Visible below a robot's mask, this part hangs the chin from the head's frame. It should look like a bare machine part, open and light.

- Datum: the front edge of the head frame, on the centre line; heights from the head's base.
- Head frame: a plywood plate 12 mm thick seen edge-on, starting at height 8. Two 2.9 mm tapping screws go into its edge at heights 16 and 32.
- Chin block: lies behind the part, takes one 2.9 mm screw at height −65, and reaches up to −52.
- Mask: its lower edge crosses at about height 10. Above that, up to height 38, the hollow nose leaves at least 12 mm free in front of the frame, but only about 7 mm is free 17 mm to either side.
- Load: about 0.3 N of chin, while the head turns at up to 370°/s.
- Indoor use; one a year.

The load is tiny, so looks decide. A flat strip of 34 × 1.5 mm, hanging 79 mm below the frame, would be stiff enough: 0.3 N pushing forward 110 mm below the frame bends it by 0.3 × 110³ / (3 × 200,000 × 9.6) = 0.07 mm, and turning the head pushes it edgewise, where it is far stiffer. But it would look like a strap, not a machine part. I fold it into a channel 34 mm wide and 12 mm deep, from 1.5 mm galvanised steel, with its flanges forward where they are seen.

The flanges can't go under the mask, which leaves only about 7 mm in their place. They stop at height 8, and only a flat tongue runs up to 38. With its screw heads the tongue takes about 4 mm. It is 16 mm wide, so it covers the 12 mm plywood edge with 2 mm to spare on each side.

Two upright slots, 20 × 5 mm, open up the web. The lower one ends at −50, just above the chin block, so one can see through it. The three screw holes are 3.4 mm. The outline, slots and holes are laser-cut before folding.

The part in FreeCAD (millimetres):

```python
"""Head spine. A slotted channel, its web flat and y up."""

import math

import FreeCAD as App
import Part
from FreeCAD import Vector

X = Vector(1, 0, 0)
Z = Vector(0, 0, 1)
THIN = 1.5
CLEAR = {2.9: 3.4, 3: 3.5, 3.5: 4, 4: 4.5}
SPINE_SCREWS = (16, 32)
SPINE_W, SPINE_D, SPINE_LOW, SPINE_NECK, SPINE_TOP, SPINE_TONGUE, SPINE_BOLT = 34, 12, -71, 8, 38, 16, -65


def drill(shape, points, d):
    """Holes through the web."""
    return shape.cut([Part.makeCylinder(d / 2, 3 * THIN, Vector(x, y, -THIN), Z) for x, y in points])


def bend(side, r):
    """A quarter turn of the sheet's section, from the web up to the wall on one side."""
    centre = Vector(side * (SPINE_W / 2 - 2 * THIN), SPINE_LOW, 2 * THIN)
    k = r * math.sqrt(0.5)
    return Part.Arc(centre - Z * r, centre + Vector(side * k, 0, -k), centre + X * (side * r)).toShape()


def channel():
    """The web and its two walls, drawn as one section and extruded along y."""
    def line(a, b):
        return Part.LineSegment(Vector(a[0], SPINE_LOW, a[1]), Vector(b[0], SPINE_LOW, b[1])).toShape()

    outer = SPINE_W / 2
    inner = outer - THIN
    flat = outer - 2 * THIN
    section = Part.Face(Part.Wire([
        line((-outer, SPINE_D), (-outer, 2 * THIN)),
        bend(-1, 2 * THIN),
        line((-flat, 0), (flat, 0)),
        bend(1, 2 * THIN),
        line((outer, 2 * THIN), (outer, SPINE_D)),
        line((outer, SPINE_D), (inner, SPINE_D)),
        line((inner, SPINE_D), (inner, 2 * THIN)),
        bend(1, THIN),
        line((flat, THIN), (-flat, THIN)),
        bend(-1, THIN),
        line((-inner, 2 * THIN), (-inner, SPINE_D)),
        line((-inner, SPINE_D), (-outer, SPINE_D)),
    ]))
    return section.extrude(Vector(0, SPINE_NECK - SPINE_LOW, 0))


def slot(y, length, width):
    """A cutter for a round-ended slot along y, centred on x."""
    r = width / 2
    h = length / 2 - r
    z = -THIN
    a, b = Vector(r, y - h, z), Vector(r, y + h, z)
    c, d = Vector(-r, y + h, z), Vector(-r, y - h, z)
    outline = Part.Wire([
        Part.LineSegment(a, b).toShape(),
        Part.Arc(b, Vector(0, y + h + r, z), c).toShape(),
        Part.LineSegment(c, d).toShape(),
        Part.Arc(d, Vector(0, y - h - r, z), a).toShape(),
    ])
    return Part.Face(outline).extrude(Z * (3 * THIN))


tongue = Part.makeBox(SPINE_TONGUE, SPINE_TOP - SPINE_NECK, THIN, Vector(-SPINE_TONGUE / 2, SPINE_NECK, 0))
part = channel().fuse(tongue).removeSplitter()
part = part.cut([slot(y, 20, 5) for y in (-14, -40)])
part = drill(part, [(0, y) for y in (*SPINE_SCREWS, SPINE_BOLT)], CLEAR[2.9])

result = part.removeSplitter()
Part.show(result)
```
